People must be able to slap a pallet robot's emergency stop from any side, so its button needs a housing that raises it above the deck. The button fits a 22.3 mm panel hole, reaches 44 mm below the panel's top face and is held by a nut 26 mm across flats. Next to it is a metal guard 67 mm high, whose edge comes within 45 mm of the button's axis. The 3 mm deck has a 40 mm cable hole on that axis and holes for 3.5 mm tapping screws from below at (21.5, −24.5) and (−21.5, 24.5) mm. Allow for a 250 N blow and wet wiping. The housing may rise to 90 mm; 200 are needed a year.

Height comes first: at 73 mm, the button's seat stands 6 mm above the guard beside it, and a flat hand can reach it. Inside, 29 mm remain under the button for its cable to turn down into the deck.

The housing is a box open at the bottom, 56 x 62 mm, with 4 mm walls and top. The box leaves 17 mm to the guard. Two 10 mm pillars in opposite corners run the full height and merge with the walls. They take the tapping screws in 2.7 mm holes, 14 mm deep, so no screw shows outside, and they help to carry a blow down to the deck.

PA12, sintered from powder, suits 200 a year, where a mould would not pay. It needs no draft, so the walls stay straight. Upright corners have 6 mm radii and the top edge 2 mm, for hands and for wiping.

CAD program (OpenSCAD, mm):

```openscad
// Stop block.

$fn = 96;

SWITCH_HOLE = 22.3;  // IEC 60947-5-1 panel hole
BLOCK = [56, 62, 73];
BLOCK_WALL = 4;
BLOCK_SCREWS = [[21.5, -24.5], [-21.5, 24.5]];
CORNER_R = 6;
TOP_FILLET = 2;
eps = 0.01;

module rounded_rectangle(w, d, r) {
    offset(r = r) square([w - 2 * r, d - 2 * r], center = true);
}

// An upright round post with a filleted top edge
module corner_post(r, h, fillet) {
    rotate_extrude()
        polygon(concat(
            [[0, 0], [r, 0]],
            [for (i = [0 : 24])
                let (a = i * 90 / 24)
                [r - fillet + fillet * cos(a), h - fillet + fillet * sin(a)]],
            [[0, h]]
        ));
}

module outer_block() {
    x = BLOCK[0] / 2 - CORNER_R;
    y = BLOCK[1] / 2 - CORNER_R;
    hull()
        for (sx = [-1, 1], sy = [-1, 1])
            translate([sx * x, sy * y, 0])
                corner_post(CORNER_R, BLOCK[2], TOP_FILLET);
}

// The hollow, leaving a round boss at each screw
module cavity() {
    translate([0, 0, -eps])
        linear_extrude(height = BLOCK[2] - BLOCK_WALL + eps)
            difference() {
                rounded_rectangle(BLOCK[0] - 2 * BLOCK_WALL, BLOCK[1] - 2 * BLOCK_WALL, 3);
                for (p = BLOCK_SCREWS)
                    translate(p) circle(r = 5);
            }
}

module switch_block() {
    difference() {
        outer_block();
        cavity();
        for (p = BLOCK_SCREWS)
            translate([p[0], p[1], -eps])
                cylinder(d = 2.7, h = 14 + eps);
        translate([0, 0, BLOCK[2] - BLOCK_WALL - eps])
            cylinder(d = SWITCH_HOLE, h = BLOCK_WALL + 2 * eps);
    }
}

switch_block();
```
